The chassis of a 31 g indoor micro helicopter, 50,000 a year, holds everything else; x runs forward and z up from the floor under the mast. It seats two 5x2.5 mm mast bearings from z 20.2 and 34.7, a motor 8.5x20 mm standing shaft-down on z 20.2 at x 10.8, and a 2.5 mm tail boom that rises rearward at 6° from (−19.5, 24.6) with wires inside; two servos screw on at x −25.4 and −7.4, z 30.8 and 37.2, a board at x 22.6 and 39.2, z 17.4, and a swashplate guide at (4.85, 38.7). Landing-gear pegs of 1.8 mm enter at x −16 and 18.3, z 18.15, a banded 31x12x6.2 mm cell hangs below z 13.6 from x 18, the canopy's 1.2 mm holes lie at x −4.3 and 4.7, z 31.5, y ±14, the battery lead, two 1.1 mm wires with a 5x3.2 mm plug on, crosses the middle plane and is gripped at (−10, 23.3), and a knock at the tail, x −128, is 1 N sideways.

Motor and mast must keep their 10.8 mm spacing, so one piece holds both. I mould it in glass-filled nylon, stiff for its weight and affordable at 50,000 a year.

Nearly everything lies near the middle plane, so the mould parts there. A 1 mm web carries vertical loads. The tail knock puts about 100 N mm sideways into the boom's socket, so the chords beside the web are 6 mm wide.

The lower bearing enters from below and the upper from above, each against a shoulder. The motor is pressed from above into two rings that grip it on four flats. The boom's bore slants, so its socket opens left and right in turn and the mould halves form it without a core; a slit lets the tail wires in sideways.

A tray with a lip stops the cell, and a peg on each side takes the band. Posts reach out to the canopy and end in 1.1 mm pegs. Screws cut their own threads in 0.95 mm holes.

The model, in build123d:

```python
"""Frame."""

from build123d import *

UP = (Align.CENTER, Align.CENTER, Align.MIN)
DOWN = (Align.CENTER, Align.CENTER, Align.MAX)
MODULE = 0.3
GEAR_TEETH = 64
PINION_TEETH = 8
MOTOR_X = MODULE * (GEAR_TEETH + PINION_TEETH) / 2
MAIN_MOTOR = dict(d=8.5, length=20, shaft=1.0, out=5, nose=3.0)  # coreless 8520
MAST_BEARING = (2, 5, 2.5)  # MR52ZZ: bore, outside, width
BEARING_SPAN = 14.5
SNUG = 0.04
PILOT_PRESS = 0.02
RIB_ROOM = 0.16
RUN = 0.15
GLUE = 0.1
MOTOR_PRESS = 0.06
MOTOR_FLATS = 4
LEAD_IN, FINE_LEAD_IN = 0.3, 0.15
DECK_Z, WEB, FLANGE, CHORD, RIB = 20.2, 1, 3.2, 6, 1  # the wide chords carry the boom sideways
TOP_Z = DECK_Z + BEARING_SPAN + MAST_BEARING[2]
BOSS_D, BOSS_HEIGHT, SHOULDER_D, MAST_WAY_D = 6.8, 3.4, 4.2, 2.8
MOTOR_RING_D, MOTOR_FLOOR, MOTOR_MOUTH, PINION_WAY_D = 10.3, 0.8, 36, 3.6
MOTOR_RINGS = ((DECK_Z - MOTOR_FLOOR, 25), (33.5, MOTOR_MOUTH))  # foot and top of each
MOTOR_TOP = DECK_Z + MAIN_MOTOR["length"]
COLUMN_X = (3.4, 6.3)
GUIDE_SCREW = (sum(COLUMN_X) / 2, (TOP_Z + MOTOR_TOP) / 2)
TRAY_X, TRAY_Z, TRAY_WIDTH, TRAY_THICK, KEEL, CELL_STOP = (15.4, 44), 13.6, 10, 1, 1.6, 3  # a lip at the tray's rear stops the cell
CANOPY_POSTS, POST_ROOT, POST_TIP_D, PEG_D, PEG_REACH = ((-4.3, 31.5, 13.8), (4.7, 31.5, 14.1)), (2.3, 5), 1.8, 1.1, 1.3  # x, z and the shoulder's y
LEAD_WINDOW_X, LEAD_WINDOW_Z = -12.4, 22  # front and foot of the window that the leads pass with their plugs on
LEAD_GRIP_X, LEAD_GRIP_Z, LEAD_GRIP = -10, 23.3, (2.4, 1)  # a slot, open to the window, pinches the battery lead, so that no pull reaches its pads
SCREW_PILOT = 0.95
SCREW_BOSS_D = 3
STRUT_X, STRUT_R, STRUT_D, STRUT_ROOT_Y, STRUT_BOSS_D, STRUT_BOSS_HALF = (-16, 18.3), 17, 1.8, 3.5, 3.6, 4.3
KNUCKLE_D = 2.3
SKID_Z = KNUCKLE_D / 2
PEG_Z, PEG_LENGTH = SKID_Z + STRUT_R, 2.2  # each peg stops on the floor of its hole
BOOM_D = 2.5
BOOM_BORE = 1.5
BOOM_RISE = 6
BOOM_ROOT = (-19.5, 0, 24.6)
BOOM_NOTCH, WIRE_SLIT = (2, 0.8), 0.8  # a key in the socket enters a notch in the boom's right side; the tail wires enter the socket by a slit
SOCKET_D, SOCKET_LENGTH, SOCKET_FLOOR = 4.2, 9, 1
SERVO_X = -12
SERVO_Z = {1: 37.2, -1: 30.8}
SERVO_CASE_X = (-12, 3.2)
SERVO_THICK = 6.2
SERVO_EAR = 2.8
SERVO_HOLES = (SERVO_CASE_X[0] - SERVO_EAR / 2, SERVO_CASE_X[1] + SERVO_EAR / 2)
BOARD_OUTLINE = [(16.8, 20.4), (20.8, 20.4), (20.8, 15.6), (41, 15.6), (41, 36.4), (38.5, 38.6), (16.8, 38.6)]
BOARD_HOLES = [(22.6, 17.4), (39.2, 17.4)]
BOARD_RESTS, REST_D, HOOP_DEPTH = [(31.4, 37.2), (37.8, 36)], 2.4, 2.4  # on a hoop of the frame behind the board
HOOK_X, HOOK_D, HOOK_REACH = 24.5, 1.4, 8.6  # a peg on each side of the tray takes an end of the band
HOOK_Z = TRAY_Z + HOOK_D / 2


def side_plane(y=0.0):
    """The plane of the side view at y: its own x is X, its own y is Z, and it faces right."""
    return Plane.XZ.offset(-y)


def span(x0, x1, z0, z1):
    """A rectangle from x0 to x1 and from z0 to z1."""
    return Pos((x0 + x1) / 2, (z0 + z1) / 2) * Face.make_rect(abs(x1 - x0), abs(z1 - z0))


def rounded_outline(corners):
    """A face through corners (x, y, radius)."""
    with BuildSketch() as outline:
        Polygon(*[c[:2] for c in corners], align=None)
        for x, y, radius in corners:
            if radius:
                fillet(outline.vertices().sort_by_distance((x, y, 0))[0], radius)
    return outline.sketch


def main_motor_bore():
    """Its flats lie on the diagonals, off the web and the hoop, so that the rings give evenly and the gears keep their centres."""
    with BuildSketch(mode=Mode.PRIVATE) as bore:
        Circle((MAIN_MOTOR["d"] + RIB_ROOM) / 2)
        RegularPolygon((MAIN_MOTOR["d"] - MOTOR_PRESS) / 2, MOTOR_FLATS, major_radius=False, mode=Mode.INTERSECT)
    return bore.sketch


def lead_in(d, mouth, inward, size=LEAD_IN):
    """The chamfer at the mouth of a seat, as a body to cut away."""
    return Solid.make_cone(d / 2 + size, d / 2, size, Plane(mouth, z_dir=inward))


def socket_windows():
    """The boom's socket opens to the left and the right in turn, so that the mould halves form its slanted bore: middle, length, bore and side of each window"""
    third = SOCKET_LENGTH / 3
    return [(SOCKET_FLOOR / 2 + 0.15, SOCKET_FLOOR + 0.3, BOOM_BORE, 1), *[(-(k + 0.5) * third, third, BOOM_D + GLUE, way) for k, way in enumerate((1, -1, 1))]]


def boom_key(way):
    """The key that clocks the boom, on the floor of a socket that opens along X, to the side of way."""
    length, width = BOOM_NOTCH[0] - RUN, BOOM_NOTCH[1] - PILOT_PRESS
    return Solid.make_box(length, BOOM_D / 2 + GLUE - BOOM_BORE / 2, width, Plane((min(0, way * length), -BOOM_D / 2 - GLUE, -width / 2)))


def canopy_post(shoulder):
    """Reaches along Y to a shoulder and a peg on each side; its tall root keeps the canopy from nodding at the rotor's speed."""
    with BuildPart(mode=Mode.PRIVATE) as post:
        for y, (width, height) in ((-shoulder, (POST_TIP_D, POST_TIP_D)), (0, POST_ROOT), (shoulder, (POST_TIP_D, POST_TIP_D))):
            with BuildSketch(side_plane(y)):
                Ellipse(width / 2, height / 2)
        loft(ruled=True)
        Cylinder(PEG_D / 2, 2 * (shoulder + PEG_REACH), rotation=(90, 0, 0))
        chamfer([post.edges().sort_by(Axis.Y)[end] for end in (0, -1)], LEAD_IN)
    return post.part


BOOM_PLACE = Pos(BOOM_ROOT) * Rot(0, BOOM_RISE, 0)

rear, front = (SERVO_X + x for x in SERVO_CASE_X)
sill, crown = SERVO_Z[-1] - SERVO_THICK / 2 - RUN, SERVO_Z[1] + SERVO_THICK / 2
rear_post, front_post = (rear - RUN - SERVO_EAR, rear - RUN), (front + RUN, front + RUN + SERVO_EAR)
motor_rear, motor_front, motor_seat = MOTOR_X - MAIN_MOTOR["d"] / 2, MOTOR_X + MAIN_MOTOR["d"] / 2, MAIN_MOTOR["d"] - MOTOR_PRESS
tray_top, mast_room, window_rear = TRAY_Z + TRAY_THICK, MAST_BEARING[1] / 2 + 0.2, BOOM_ROOT[0] + SOCKET_FLOOR
heel, knee, toe = (rear_post[0], 23.6), (STRUT_X[0], PEG_Z), (-11, DECK_Z)
(rear_screw, _), (front_screw, _), keel_top = *BOARD_HOLES, BOARD_HOLES[0][1] + 1
with BuildPart() as frame:
    with BuildSketch(side_plane()):  # web
        Polygon(heel, knee, toe, (-mast_room, DECK_Z), (-mast_room, TOP_Z), (front_post[1], TOP_Z), (front_post[1], sill), (rear_post[0], sill), align=None)
        add(span(mast_room, motor_rear + 0.5, DECK_Z, TOP_Z))
        add(rounded_outline([(window_rear, LEAD_WINDOW_Z, 1), (LEAD_WINDOW_X, LEAD_WINDOW_Z, 0.4), (LEAD_WINDOW_X, sill - RIB - 0.6, 0.6), (window_rear, sill - RIB - 0.6, 0.3)]), mode=Mode.SUBTRACT)
        with Locations((LEAD_GRIP_X - LEAD_GRIP[0] / 2, LEAD_GRIP_Z)):
            SlotOverall(2 * LEAD_GRIP[0], LEAD_GRIP[1], mode=Mode.SUBTRACT)
    extrude(amount=WEB / 2, both=True)
    with BuildSketch(side_plane()):  # servo posts, and the column for the guide
        add([span(*rear_post, sill - RIB, crown), span(*front_post, sill - RIB, crown), span(*COLUMN_X, TOP_Z - RIB, MOTOR_TOP)])
    extrude(amount=FLANGE / 2, both=True)
    with BuildSketch(side_plane()):  # sill, decks and lower chord
        add([span(rear_post[0], motor_rear + 0.5, sill - RIB, sill), span(front_post[1], motor_rear + 0.5, TOP_Z - RIB, TOP_Z), span(toe[0], motor_rear + 0.5, DECK_Z, DECK_Z + RIB)])
        Polygon(heel, knee, toe, (toe[0], toe[1] + RIB), (knee[0], knee[1] + 1.2 * RIB), (heel[0], heel[1] + 1.2 * RIB), align=None)
    extrude(amount=CHORD / 2, both=True)
    with BuildSketch(side_plane()):  # nose bracket and keel
        Polygon((motor_front + 0.3, DECK_Z + 4), (motor_front + 0.3, DECK_Z), (TRAY_X[0], tray_top - 0.2), (TRAY_X[1] - 1, tray_top - 0.2), (front_screw, keel_top),
                (front_screw - 3, tray_top + KEEL), (rear_screw + 3, tray_top + KEEL), (rear_screw, keel_top), (STRUT_X[1], DECK_Z), (motor_front + 1.2, DECK_Z + 4), align=None)
    extrude(amount=WEB * 0.8, both=True)
    with BuildSketch(side_plane(-WEB * 0.8)):  # hoop that backs the board under its trimmers
        rest_x, hoop_top = BOARD_RESTS[1][0], BOARD_OUTLINE[-1][1]
        add(rounded_outline([(motor_front + 0.2, BOARD_HOLES[1][1], 0), (motor_front + 0.2, hoop_top, 1.5), (rest_x + RIB / 2, hoop_top, 3), (rest_x + RIB / 2, BOARD_HOLES[1][1], 0)]))
        add(span(motor_front, motor_front + 2 * RIB, TRAY_Z, MOTOR_RINGS[1][0]), mode=Mode.SUBTRACT)
        add(rounded_outline([(motor_front + 0.2 + RIB, BOARD_HOLES[1][1], 0), (motor_front + 0.2 + RIB, hoop_top - RIB, 0.5), (rest_x - RIB / 2, hoop_top - RIB, 2), (rest_x - RIB / 2, BOARD_HOLES[1][1], 0)]), mode=Mode.SUBTRACT)
    extrude(amount=HOOP_DEPTH, dir=(0, 1, 0))
    with BuildSketch(side_plane()):  # tray for the cell, with its stop
        add([span(*TRAY_X, TRAY_Z, tray_top), span(TRAY_X[0], TRAY_X[0] + RIB, TRAY_Z - CELL_STOP, TRAY_Z)])
    extrude(amount=TRAY_WIDTH / 2, both=True, taper=0.6)
    with BuildSketch(side_plane()):  # pegs for the rubber band
        with Locations((HOOK_X, HOOK_Z)):
            Circle(HOOK_D / 2)
    extrude(amount=HOOK_REACH, both=True, taper=0.5)
    with Locations((0, 0, DECK_Z), (0, 0, TOP_Z - BOSS_HEIGHT)):
        Cylinder(BOSS_D / 2, BOSS_HEIGHT, align=UP)
    for foot, top in MOTOR_RINGS:
        with Locations((MOTOR_X, 0, foot)):
            Cylinder(MOTOR_RING_D / 2, top - foot, align=UP)
    with Locations(BOOM_PLACE * Pos(SOCKET_FLOOR, 0, 0) * Rot(0, -90, 0)):
        Cylinder(SOCKET_D / 2, SOCKET_LENGTH + SOCKET_FLOOR, align=UP)
    with BuildSketch(side_plane()):  # bosses for the struts
        with Locations(*[(x, PEG_Z) for x in STRUT_X]):
            Circle(STRUT_BOSS_D / 2)
    extrude(amount=STRUT_BOSS_HALF, both=True, taper=1)
    for x, z, shoulder in CANOPY_POSTS:
        with Locations((x, 0, z)):
            add(canopy_post(shoulder))
    with BuildSketch(side_plane()):  # bosses for the board
        with Locations(*BOARD_HOLES):
            Circle(SCREW_BOSS_D / 2)
        with Locations(*BOARD_RESTS):
            Circle(REST_D / 2)
    extrude(amount=FLANGE / 2, both=True)
    with BuildSketch(side_plane()):
        with Locations(*BOARD_HOLES, GUIDE_SCREW, *[(SERVO_X + x, z) for x in SERVO_HOLES for z in SERVO_Z.values()]):
            Circle(SCREW_PILOT / 2)
    extrude(amount=FLANGE / 2, both=True, mode=Mode.SUBTRACT)
    for x, way in ((x, way) for x in STRUT_X for way in (1, -1)):  # blind holes for the struts' pegs
        with Locations(Plane((x, way * STRUT_BOSS_HALF, PEG_Z), z_dir=(0, way, 0))):
            Cylinder((STRUT_D + GLUE) / 2, STRUT_BOSS_HALF - STRUT_ROOT_Y + PEG_LENGTH + STRUT_D / 2, align=DOWN, mode=Mode.SUBTRACT)
        add(lead_in(STRUT_D + GLUE, (x, way * STRUT_BOSS_HALF, PEG_Z), (0, -way, 0), FINE_LEAD_IN), mode=Mode.SUBTRACT)
    with Locations((0, 0, DECK_Z)):
        Cylinder(MAST_WAY_D / 2, TOP_Z - DECK_Z, align=UP, mode=Mode.SUBTRACT)
    with Locations((0, 0, DECK_Z), (0, 0, TOP_Z - BOSS_HEIGHT)):
        Cylinder(SHOULDER_D / 2, BOSS_HEIGHT, align=UP, mode=Mode.SUBTRACT)
    with Locations((0, 0, DECK_Z), (0, 0, DECK_Z + BEARING_SPAN)):  # seats of the two MR52ZZ bearings
        Cylinder((MAST_BEARING[1] - SNUG) / 2, MAST_BEARING[2], align=UP, mode=Mode.SUBTRACT)
    extrude(Pos(MOTOR_X, 0, DECK_Z) * main_motor_bore(), MAIN_MOTOR["length"], mode=Mode.SUBTRACT)  # seat of the 8520 motor, which goes in from above down to the floor
    with Locations((MOTOR_X, 0, DECK_Z)):
        Cylinder(PINION_WAY_D / 2, MOTOR_FLOOR, align=DOWN, mode=Mode.SUBTRACT)
    with Locations((MOTOR_X, 0, MOTOR_MOUTH)):
        Cylinder(motor_seat / 2 + LEAD_IN, MAIN_MOTOR["length"], align=UP, mode=Mode.SUBTRACT)
    add([lead_in(MAST_BEARING[1] - SNUG, (0, 0, DECK_Z), (0, 0, 1)), lead_in(MAST_BEARING[1] - SNUG, (0, 0, TOP_Z), (0, 0, -1)),
         lead_in(motor_seat, (MOTOR_X, 0, MOTOR_MOUTH), (0, 0, -1))], mode=Mode.SUBTRACT)
    with Locations(BOOM_PLACE * Rot(0, -90, 0)):
        Cylinder((BOOM_D + GLUE) / 2, SOCKET_LENGTH, align=UP, mode=Mode.SUBTRACT)
        Cylinder(BOOM_BORE / 2, 2 * SOCKET_FLOOR + 0.6, mode=Mode.SUBTRACT)
    for x, length, bore, way in socket_windows():
        with Locations(BOOM_PLACE * Pos(x, way * SOCKET_D / 2, 0)):
            Box(length, SOCKET_D, bore, mode=Mode.SUBTRACT)
    with Locations(BOOM_PLACE * Pos(-SOCKET_LENGTH / 2, SOCKET_D / 2, 0)):
        Box(SOCKET_LENGTH, SOCKET_D, WIRE_SLIT, mode=Mode.SUBTRACT)
    add(BOOM_PLACE * lead_in(BOOM_D + GLUE, (-SOCKET_LENGTH, 0, 0), (1, 0, 0), FINE_LEAD_IN), mode=Mode.SUBTRACT)
    add(BOOM_PLACE * boom_key(-1))

result = frame.part
```
